- Covers the drive opening on top of a small gripper, so that no 1 mm wire gets in (IP40).
- Datum: centre of the housing's top face; X is jaw travel, sizes in mm.
- Opening: a channel 7.12 wide along X. The jaws' slots open upward in it and reach X ±6.8 when the jaws are out.
- Jaws: shoulders come in to X ±7.75 when closed; the parts under the cover run 0.2 below the datum.
- Fingers sweep across 1.0 above the datum, and cover and screws must both stay below that.
- Housing: four M2 threads on 8 × 14 with countersunk mouths of 3.3; screws to DIN 965, head 3.8.
- The top face is flat to Y ±11.6.
- No load but handling. 1,500 a year.

Only 1 mm of height is free, and the screws need part of it. Stainless sheet of 0.6 mm is stiff enough to bridge the 7 mm channel and needs no coating. It is laser-cut, countersunk in a jig and tumbled.

The length along X is set from both sides. At 14 mm the plate reaches X ±7, so it still covers the slots at 6.8 with the jaws open. Closed, the shoulders stop 0.75 mm away.

It is 20.5 mm long across the channel, with corners of R2.8. The upper rim is rounded by 0.2 mm.

A full countersink does not fit into 0.6 mm. So each hole is 3.2 mm, opened to 4.2 mm at the top, and the lower part of the screw's cone sinks into the housing's mouth. The heads then end 0.7 mm above the housing, 0.3 mm under the fingers.

The model, in CadQuery:

```python
"""Top plate."""

import cadquery as cq

plate_x, plate_y, plate_thick, plate_radius, plate_edge = 14, 20.5, 0.6, 2.8, 0.2
plate_screw_x, plate_screw_y = 8, 14
plate_sink = 4.2
plate_hole = 3.2  # takes the smallest head of DIN 965

plate = (
    cq.Workplane("XY")
    .rect(plate_x, plate_y)
    .extrude(plate_thick)
    .edges("|Z")
    .fillet(plate_radius)
    .faces(">Z")
    .edges()
    .fillet(plate_edge)
    .faces(">Z")
    .workplane()
    .rarray(plate_screw_x, plate_screw_y, 2, 2)
    .cskHole(plate_hole, plate_sink, 90)
)

result = plate
```
